In a drone's outer-rotor motor, this part joins the magnet ring, the shaft and the propeller, and closes the motor's top against spray. Heights count from the motor's mounting face: the ring, 88 mm outside and 85 mm inside, ends at 32.5 mm with its magnets up to 28; the fixed windings reach 30.5 mm within 39 mm radius, and the fixed bearing boss 31 mm; the shaft offers a 15.04 mm seat up to 39 mm and above it an 18 mm head. The propeller sits at 39 mm on four M3 screws in a 17 mm square, with screw heads hanging 2.85 mm below it at 33 mm radius. It pulls up with 150 N and takes 5 N m at 4,800 rpm; 600 a year.

Everything here must run true to one axis, so the cap is turned from 6061, with spigot and shaft bore cut in one chucking.

The spigot, 84.94 mm across, enters the ring and leaves 0.03 mm all round for adhesive. It stops at 28.5 mm, just above the magnets. Motor torque goes from ring to cap to propeller, and never through the shaft. On the bond, 5 N m is only about 0.12 MPa. The 15 mm bore presses on the shaft for centring, and the shaft's head holds the cap down against the thrust.

Inside, the web starts at 31.8 mm and clears the bearing boss by 0.8 mm. The middle is 7.2 mm thick to give the M3 screws their thread. Round a 34 mm seat the top steps down by 2 mm and falls as a cone to the rim, which saves mass where it would cost most inertia, and passes about 0.45 mm under the propeller's hanging screw heads.

The model, in CadQuery:

```python
"""Rotor cap. Closes the magnet ring and carries the propeller; z from the motor's mounting face."""

import cadquery as cq

MOTOR_D = 88
STATOR_D = 81
AIR_GAP, MAGNET_T, RING_Z = 0.4, 1.6, (4.6, 32.5)
YOKE_BORE = STATOR_D + 2 * (AIR_GAP + MAGNET_T)
CAP_FOOT, CAP_RIM, CAP_CONE, CAP_TOP, CAP_SEAT_D, CAP_SPIGOT = 31.8, 34.5, 37, 39, 34, 28.5
SHAFT_SEAT_D = 15
HUB_SCREWS = [(x, y) for x in (-8.5, 8.5) for y in (-8.5, 8.5)]

CAP_SPIGOT_D, CAP_WALL = YOKE_BORE - 0.06, 2


def cap_outlines():
    """The rotor cap from its spigot's rim up: outside, and inside."""
    outer, spigot, bore = MOTOR_D / 2, CAP_SPIGOT_D / 2, SHAFT_SEAT_D / 2
    outside = [(spigot - 0.4, CAP_SPIGOT), (spigot, CAP_SPIGOT + 0.4), (spigot, RING_Z[1]), (outer, RING_Z[1]), (outer, CAP_RIM - 0.5), (outer - 0.5, CAP_RIM), (CAP_SEAT_D / 2, CAP_CONE), (CAP_SEAT_D / 2, CAP_TOP)]
    inside = [(spigot - CAP_WALL, CAP_SPIGOT), (spigot - CAP_WALL, CAP_FOOT), (bore, CAP_FOOT), (bore, CAP_TOP - 0.5), (bore + 0.5, CAP_TOP)]
    return outside, inside


outside, inside = cap_outlines()
cap = (
    cq.Workplane("XZ")
    .polyline(outside + inside[::-1])
    .close()
    .revolve(360, (0, 0, 0), (0, 1, 0))
    .faces(">Z")
    .workplane(origin=(0, 0, CAP_TOP))
    .pushPoints(HUB_SCREWS)
    .hole(3)
)

result = cap
```
